A 200 mm conveyor belt slides over this part, carrying up to 50 N of upright pens. One per machine, 30 a year.

Datum: the drive end and top of two rails, 1,527 mm long, 20 mm wide, 260 mm over their outsides. Four bars between them are flush with the tops. The belt's underside runs 1.5 mm above. Two 53 mm rollers, 216 mm long, turn 25 mm below the tops: one 27 mm before the datum, one 46 mm past the far end, which moves 14 mm each way and has 57 mm rims beside the belt. Bearing blocks continue the rails' line.

Grooves for M5 nuts run 25 mm below the tops, outside. Straps cover the outsides up to 71 mm; a saddle does from 1,388 mm. On the right, seen from the drive end, rod holders are screwed through at 918 and 1,218 mm, each ± 14 mm. A spanner must reach the tension nuts at the far rail ends from above. It is wiped with alcohol.

The belt needs a smooth, rustproof surface just under it. Stainless 304 sheet, 1.21 mm thick, laid on the rails ends 0.3 mm below the belt. Spread along the bed, 50 N bends it about 0.2 mm between the rails, so no thicker sheet is needed.

Both long edges are bent down 35 mm over the rails' outsides. These skirts stiffen the sheet, hide the grooves and take three M5 screws a side, so no screw head lies under the belt. They run from 103 to 1,383 mm, between straps and saddle. The right one has four more holes for the rod holders.

At the drive end an opening 220 mm wide clears the roller, and two ears beside it cover the bearing blocks. At the tail the sheet narrows to 204 mm, which lets a spanner down to the tension nuts. It stops 30 mm short of the roller's axis, so the roller can come in by 14 mm without touching.

The model, in CadQuery:

```python
"""Slider bed. Its ears lie over the bearing blocks at the head, which is the drive end.

The origin lies level with the rails' tops, midway between the rails and 763.5 mm past the datum; x runs to the right, y to the tail, z up.
The y values among the constants count from the machine's centre; SIDE_Y is taken off to bring them to this origin.
"""

import math

import cadquery as cq

SIDES = (-1, 1)
SHEET_T = 1.21
CLEAR = {3: 3.4, 4: 4.5, 5: 5.5, 6: 6.6, 8: 9, 10: 11, 16: 17.5}  # clearance holes to ISO 273
BELT_W = 200
FRAME_W, SIDE_W, SIDE_H = 260, 20, 50
HEAD_Y, TAIL_Y, TAKE_UP = -2005, -405, 19
BLOCK_L = 54
SIDE_L = TAIL_Y - HEAD_Y - BLOCK_L - TAKE_UP
SIDE_Y = HEAD_Y + (BLOCK_L + SIDE_L) / 2
BED_SKIRT, BED_SKIRT_Y, BED_SCREWS = 35, (-1875, -595), (-1860, -1300, -625)
BED_TONGUE = BELT_W + 4  # the bed narrows at the tail, and lets a spanner down to the take-up nuts
ROD_BRACKETS = [(-1060, 662, 808), (-760, 640, 780)]  # the first value is a rod holder's y; the two heights are not used here
HOLDER_PITCH = 28


def block(x0, x1, y0, y1, z0, z1):
    return cq.Workplane("XY", origin=(x0, y0, z0)).box(x1 - x0, y1 - y0, z1 - z0, centered=False)


def flange(x, y0, y1, t, height):
    """A square bend down from the sheet's right edge at x; the inner radius is one thickness, the height is taken outside."""
    c = math.sqrt(0.5)
    return (
        cq.Workplane("XZ", origin=(x, y1, 0))
        .moveTo(0, t)
        .threePointArc((2 * t * c, 2 * t * c - t), (2 * t, -t))
        .lineTo(2 * t, t - height)
        .lineTo(t, t - height)
        .lineTo(t, -t)
        .threePointArc((t * c, t * c - t), (0, 0))
        .close()
        .extrude(y1 - y0)
    )


edge, head = FRAME_W / 2 - SHEET_T, HEAD_Y - SIDE_Y

bed = block(-edge, edge, head - BLOCK_L / 2, SIDE_L / 2 - 12, 0, SHEET_T)
bed = bed.union(block(-BED_TONGUE / 2, BED_TONGUE / 2, 0, TAIL_Y - SIDE_Y - 30, 0, SHEET_T))
bed = bed.cut(
    cq.Workplane("XY", origin=(0, head - 30, 0))
    .rect(FRAME_W - 2 * SIDE_W, 120)
    .extrude(SHEET_T)
    .edges("|Z")
    .fillet(3)
)

skirt = flange(edge, *[y - SIDE_Y for y in BED_SKIRT_Y], SHEET_T, BED_SKIRT)
bed = bed.union(skirt).union(skirt.mirror("YZ"))

screws = (
    cq.Workplane("YZ")
    .pushPoints([(y - SIDE_Y, -SIDE_H / 2) for y in BED_SCREWS])
    .circle(CLEAR[5] / 2)
    .extrude(FRAME_W, both=True)
)
# the rod holders sit on the right skirt only
holders = (
    cq.Workplane("YZ")
    .pushPoints([(y + j * HOLDER_PITCH / 2 - SIDE_Y, -SIDE_H / 2) for y, _, _ in ROD_BRACKETS for j in SIDES])
    .circle(CLEAR[5] / 2)
    .extrude(FRAME_W)
)
bed = bed.cut(screws).cut(holders)

result = bed
```
